A square post of 60 x 60 x 5 mm with 8 mm corners hangs from a brake disc and a spindle, and carries a gripper with a steel sheet: 1.6 kN of weight, 330 N m of bending, and 1,400 N m of torque when the swing hits its stop. This piece joins the post's top to the disc's underside, which is the datum. A 25 mm spigot reaches 5 mm below it; so do four 10 mm dowels, by 9 mm, on a 76 mm circle over the post's corners, and four M8 screws go up on an 84 mm circle over its flats. A caliper beside it stands 52 mm from the axis. We need 40 a year.

A round plate on the post's end does this, laser-cut from 15 mm S355 and welded on. The caliper limits it to a radius below 52 mm, so it is 100 mm across and clears by 2 mm.

The dowels take the stop's torque. At a radius of 38 mm each carries 1,400 / (4 x 0.038) = 9.2 kN, which presses their holes with about 100 MPa over 9 mm of depth. The holes are blind, 10 mm deep, because the post's corners and weld lie right beneath them. The dowels are pressed in here and slide into the disc.

The screws only have to hold the weight and the bending, about 4.3 kN on the worst one. Over the flats their 13 mm heads stay 5.5 mm off the post, which leaves room for the weld. Their holes are plain 9 mm. The bore takes the spigot, which centres the post. All holes are made after welding, when the plate no longer moves.

The part in CadQuery (millimetres):

```python
"""Post flange. z = 0 is the face that is welded to the post; the disc's underside, the datum, lies on z = 15."""

import math
import cadquery as cq

CLEAR = {4: 4.5, 5: 5.5, 6: 6.6, 8: 9, 10: 11, 12: 13.5, 16: 17.5}
SLIP = 0.02


class Spindle:
    """A flanged spindle in two opposed tapered roller bearings. Lengths run from the flange's seat toward the nut."""

    def __init__(self, flange, bolts, spigot):
        self.flange = flange  # diameter, thickness
        self.bolts = bolts  # thread, circle, count, first angle
        self.spigot = spigot  # diameter, length


SWIVEL = Spindle((100, 12), (8, 84, 4, 0), (25, 16))
KEY_DOWEL_D = 10
SWIVEL_DOWELS = (76, 4, 45)
FLANGE_DOWEL_DEPTH = 9
POST_FLANGE_T = 15


def sin(angle):
    return math.sin(math.radians(angle))


def cos(angle):
    return math.cos(math.radians(angle))


def polar(radius, angle):
    return radius * cos(angle), radius * sin(angle)


def on_circle(circle, count, start):
    return [polar(circle / 2, start + k * 360 / count) for k in range(count)]


def bolt_circle(spindle):
    return on_circle(*spindle.bolts[1:])


result = (
    cq.Workplane("XY")
    .circle(SWIVEL.flange[0] / 2)
    .circle(SWIVEL.spigot[0] / 2)
    .extrude(POST_FLANGE_T)
    .faces(">Z")
    .workplane(origin=(0, 0, POST_FLANGE_T))
    .pushPoints(on_circle(*SWIVEL_DOWELS))
    .hole(KEY_DOWEL_D - SLIP, FLANGE_DOWEL_DEPTH + 1)
    .faces(">Z")
    .workplane(origin=(0, 0, POST_FLANGE_T))
    .pushPoints(bolt_circle(SWIVEL))
    .hole(CLEAR[SWIVEL.bolts[0]])
)
```
